Four leads for a robot's wrist, together 18.3 mm across, run through the middle of the forearm's roll drive. They need a smooth, grease-tight passage that turns with the forearm, ±200° at up to 67 rpm.

Zero is the front face of the drive's output; count to the rear. The output has a Ø30 bore from 0 to 9.5, where grease must be kept in, and four M3 threads, 7 deep, on Ø42 in its front face. Ahead of that face is a free space of Ø80. Behind the bore a hollow shaft of Ø34 inside spins at up to 3,400 rpm. A shaft seal for Ø30 sits in the housing from 117 to 124, and a cable gland, also in the housing, grips the leads and begins at 128. The passage is put in from the front once the drive is in place. One per robot, 300 a year.

Seal and bore both ask for Ø30, so the part is a Ø29.96 tube with a collar, turned from C45 and blackened. The seal rubs at about 0.1 m/s, slow enough for unhardened steel.

The tube is 126 long: 2 mm past the seal and 2 mm short of the gland. Its Ø24 bore gives the leads room to twist, and both mouths are chamfered to spare their jackets. The wall is 3 mm, and 2 mm remain to the spinning shaft.

The collar is Ø52 and 4 thick, with four Ø3.4 holes for screws that go in from the front. They make the tube turn with the forearm, so that only the shaft seal rubs. The gland holds the leads still, so the rear mouth turns round them by up to 200°; its chamfer and 2.8 mm of room round the four leads spare their jackets there.

An O-ring groove lies 4 to 6.15 mm behind the collar, inside the output's bore. Between its floor and the bore are 1.25 mm, which squeezes a 1.5 mm cord by a sixth; 1.75 mm of wall remain.

The part in CadQuery (millimetres):

```python
"""J4 sleeve."""

import cadquery as cq

FOREARM_ROOT = 210  # from the elbow's axis to the shoulder of the drive's output, 4 behind its front face
PLAY = 0.04
CLEAR = {3: 3.4, 4: 4.5, 5: 5.5, 6: 6.6, 8: 9, 10: 11, 12: 13.5, 16: 18}
THIN_GROOVE_W = 2.15


def spun(profile):
    """The solid of revolution about z of a profile (r, z)."""
    return cq.Workplane("XZ").polyline(profile).close().revolve(360, (0, 0), (0, 1))


def tube(r0, r1, z0, z1):
    return [(r0, z0), (r1, z0), (r1, z1), (r0, z1)]


J4_PILOT_H = 4
J4_SLEEVE_BOLTS = (21, 45, 360, 4)  # radius, first angle, span, count
J4_SEAL = (30, 42, 7)
J4_SLEEVE_END = 88
COLLAR_T = 4


def sleeve_profile(d, bore, collar, collar_t, length):
    """Outside and inside of a cable sleeve, each from its free end; z = 0 on the collar's seat."""
    r = d / 2 - PLAY / 2
    return [(r - 1, length), (r, length - 3), (r, 0), (collar / 2, 0), (collar / 2, -collar_t)], [(bore / 2 + 1, length), (bore / 2, length - 1), (bore / 2, 1 - collar_t), (bore / 2 + 1, -collar_t)]


J4_SLEEVE = sleeve_profile(J4_SEAL[0], 24, 52, COLLAR_T, FOREARM_ROOT + J4_PILOT_H - J4_SLEEVE_END)
SLEEVE_GROOVE = tube(13.75, J4_SEAL[0] / 2, 4, 4 + THIN_GROOVE_W)  # for its O-ring

sleeve = (
    spun(J4_SLEEVE[0] + J4_SLEEVE[1][::-1])
    .cut(spun(SLEEVE_GROOVE))
    .faces("<Z")
    .workplane(origin=(0, 0, 0))
    .polarArray(*J4_SLEEVE_BOLTS)
    .hole(CLEAR[3])
)

result = sleeve
```
